This piston turns a door closer's spring force into spindle torque and meters its oil. It slides 24.5 mm, tailward, in a 34.00 mm aluminium bore. Distances are from its head face, at rest.

- Pinion axis: 52.5 mm back, 11 mm below the bore's axis. 13 teeth, module 1, shift 0.8, 20 degrees, tip radius 8, 33.6 mm wide; at rest one tooth leans 6.2 degrees headward of upright.
- Springs: inside diameters 24.4 and 17.0 mm, ending at 63 and 64.5 mm.
- A 14 mm stop meets the tail, 67 mm back, at full stroke.
- Wall ports, 2.5 mm: the one at 7.25 mm must be covered for the last 6 mm of return, the one at 14.75 mm uncovered behind the head from 7 mm. The first leads to a port at 36 mm, the second comes from one 1.5 mm ahead of the head; these two must stay open throughout.
- The head houses a check and a relief valve, each a 4 mm ball and a 6 x 4 mm pressed bush; the relief spring is 4.6 mm wide, 9.2 mm fitted.

Tooth load is 4.0 kN; oil reaches 50 bar ahead of the head. Make 100,000 a year.

Teeth under 4.0 kN and a close sliding fit call for steel 16MnCr5, case-hardened at the teeth and ground. At 33.97 mm the lands have 0.03 mm of clearance. That limits leakage without a soft seal, which the ports would cut.

The head land is 9 mm long. Its front covers the first port at 6 mm of stroke, and its rear edge starts to free the second at 7 mm, so the oil always has a way out.

The pinion stands in a notch from 19 to 61 mm. This leaves 1 mm beyond its teeth at full stroke and 0.5 mm at rest. The notch is open below and to both sides, so a cutter and a broach can pass straight through.

Both valve drillings run from the head into the notch. A flat under the tail land joins the notch to the spring room. Steps of 24 and 16.5 mm centre the two springs.

The part in OpenSCAD (millimetres):

```openscad
// Piston. The rack lies in an open notch, as the spindle passes below the cylinder's axis.

$fn = 96;
eps = 0.01;

END_X = 78;
SPINDLE_X = -3.5;
SPINDLE_Z = 27.5;
BORE = 34;
BORE_Z = 38.5;
PLUG_STOP = 22;
MODULE = 1;
TEETH = 13;
SHIFT = 0.8;  // the shift lifts the pinion's roots clear of its 12 mm journals
PRESSURE = 20;
BACKLASH = 0.1;
PITCH_R = MODULE * TEETH / 2;
TIP_R = 8;
STROKE = 24.5;    // the piston's travel
ARM_LEAN = -6.2;  // the lean of the pinion's upper tooth at rest (minus is headward)
PISTON_X = PLUG_STOP - END_X;
PISTON_D = 33.97;
WAIST_D = 32.5;
HEAD_LAND = 9;
TAIL_LAND = 8;
PINION_AT = SPINDLE_X - PISTON_X;
PINION_DROP = BORE_Z - SPINDLE_Z;
NOTCH_FROM = PINION_AT - STROKE - TIP_R - 1;  // the teeth never reach the walls
NOTCH_TO = PINION_AT + TIP_R + 0.5;
NOTCH_R = 2;
RACK_GAPS = 11;
TAIL_WALL = 2;
TAIL_FLAT = 2;
RACK_LINE = PITCH_R + MODULE * SHIFT - PINION_DROP;
PISTON_L = NOTCH_TO + TAIL_WALL;
LAND_RAMP = PISTON_D - WAIST_D;
TAIL_X = PISTON_L - TAIL_LAND;
// steps on the tail that centre the springs
OUTER_SEAT_D = 24;
OUTER_SEAT_L = 1.5;
INNER_SEAT_D = 16.5;
INNER_SEAT_L = 2.5;
PISTON_END = PISTON_L + OUTER_SEAT_L + INNER_SEAT_L;
BALL_Y = 6;
BALL_Z = -9;
BALL_POCKET = 5;
BALL_HOLE = 2.5;
BUSH_D = 6;
BUSH_L = 4;
CHECK_DEPTH = 9;
RELIEF_DEPTH = 16;

// The round solid about x, from [diameter, x] points of its half section.
module turned(points) {
    rotate([0, 90, 0])
        rotate_extrude()
            polygon([for (p = points) [p[0] / 2, p[1]]]);
}

// A profile in the XZ plane, extruded to both sides across the bore.
module across() {
    rotate([90, 0, 0])
        linear_extrude(2 * BORE, center = true)
            children();
}

// Points of a quarter circle that starts at angle from.
function quarter(centre, r, from) =
    let (steps = $fn / 4)
    [for (i = [0 : steps])
        let (a = from + 90 * i / steps)
        centre + r * [cos(a), sin(a)]];

// Corners of the rack's teeth in the piston's XZ plane, from the tail toward the head.
function rack() =
    let (
        pitch = PI * MODULE,
        flank = tan(PRESSURE),
        half = (pitch / 2 + BACKLASH) / 2,
        last = PINION_AT + PITCH_R * ARM_LEAN * PI / 180 + pitch,
        mouth = half + MODULE * flank,
        root = half - 1.25 * MODULE * flank,
        gap = [[mouth, -MODULE], [root, 1.25 * MODULE], [-root, 1.25 * MODULE], [-mouth, -MODULE]]
    )
    [for (k = [0 : RACK_GAPS - 1], p = gap) [last - k * pitch + p[0], RACK_LINE + p[1]]];

module body() {
    turned([
        [0, 0], [PISTON_D - 1, 0], [PISTON_D, 0.5], [PISTON_D, HEAD_LAND], [WAIST_D, HEAD_LAND + LAND_RAMP],
        [WAIST_D, TAIL_X - LAND_RAMP], [PISTON_D, TAIL_X], [PISTON_D, PISTON_L - 0.5], [PISTON_D - 1, PISTON_L],
        [OUTER_SEAT_D, PISTON_L], [OUTER_SEAT_D, PISTON_L + OUTER_SEAT_L], [INNER_SEAT_D, PISTON_L + OUTER_SEAT_L],
        [INNER_SEAT_D, PISTON_END - 0.5], [INNER_SEAT_D - 1, PISTON_END], [0, PISTON_END],
    ]);
}

notch_top = RACK_LINE - MODULE;

module notch() {
    across()
        polygon(concat(
            [[NOTCH_TO, -BORE]],
            quarter([NOTCH_TO - NOTCH_R, notch_top - NOTCH_R], NOTCH_R, 0),
            rack(),
            quarter([NOTCH_FROM + NOTCH_R, notch_top - NOTCH_R], NOTCH_R, 90),
            [[NOTCH_FROM, -BORE]]
        ));
}

// oil passes under the tail
module tail_flat() {
    across()
        translate([PISTON_L, -BORE / 2])
            square([2 * TAIL_LAND, 2 * TAIL_FLAT], center = true);
}

module valve(depth) {
    turned([
        [0, -eps], [BUSH_D, -eps], [BUSH_D, BUSH_L], [BALL_POCKET, BUSH_L], [BALL_POCKET, depth],
        [BALL_HOLE, depth], [BALL_HOLE, NOTCH_FROM + 1], [0, NOTCH_FROM + 1],
    ]);
}

module piston() {
    difference() {
        body();
        notch();
        tail_flat();
        translate([0, -BALL_Y, BALL_Z]) valve(CHECK_DEPTH);  // check valve
        translate([0, BALL_Y, BALL_Z]) valve(RELIEF_DEPTH);  // relief valve
    }
}

piston();
```
